- Holds a side rail above the floor plate in the frame of a mobile display robot. Four per robot, 800 a year.
- Below: a steel floor plate, 10 mm thick. Above: the underside of the rail, a steel tube 30 mm wide, 160 mm over the plate and centred on the post. The rail's corners have a radius of 6 mm, so only the middle 18 mm of its underside is flat.
- The four stand at the corners of a rectangle, 410 mm along the rails and 240 mm across.
- Room: along the rail, an opening in the plate or the battery's cradle begins 22 mm from the post's axis.
- Load: a visitor leans on the robot's screen with 100 N, 1.5 m above the ground. That puts about 590 N up or down into each post of the rear pair, and about 50 N across it.
- The frame is joined for good, then coated and stoved as one. It lives indoors.

Strength hardly matters here. In a 30 x 30 x 4 mm tube, 590 N gives about 1.5 MPa, and 50 N over 160 mm adds about 3 MPa of bending. What counts is a simple, square joint at both ends. I therefore take mild steel tube as wide as the rail: the sides line up, and a 4 mm wall takes a good fillet weld on the thick plate. It also leaves 7 mm to the opening or the cradle. Under the rail, the two walls that cross it take a fillet too. The two side walls stand under the rail's rounded corners, where the gap opens from 0.3 mm at the wall's inner face to 6 mm at its outer face. The welder fills this groove flush with the sides.

The post is sawn square to 160 mm, and this length alone sets the rail's height. The welds close both ends, so air trapped inside would swell in the stoving oven. One 4 mm hole, through one wall at mid-height, lets it out.

The model, in CadQuery:

```python
"""Post."""

import cadquery as cq

PLATE, FLOOR_Z = 10, 70
FLOOR_TOP = FLOOR_Z + PLATE
TUBE, TUBE_WALL, TUBE_R, VENT = 30, 4, 6, 4
RAIL_Z = 240


def tube(w, h, length, wall=TUBE_WALL, r=TUBE_R):
    outer = cq.Workplane("XY").rect(w, h).extrude(length).edges("|Z").fillet(r)
    inner = (
        cq.Workplane("XY")
        .rect(w - 2 * wall, h - 2 * wall)
        .extrude(length)
        .edges("|Z")
        .fillet(r - wall)
    )
    return outer.cut(inner)


POST_L = RAIL_Z - FLOOR_TOP

vent = (
    cq.Workplane("YZ", origin=(TUBE / 2, 0, POST_L / 2))
    .circle(VENT / 2)
    .extrude(TUBE_WALL + 0.5, both=True)
)
post = tube(TUBE, TUBE, POST_L).cut(vent)

result = post
```
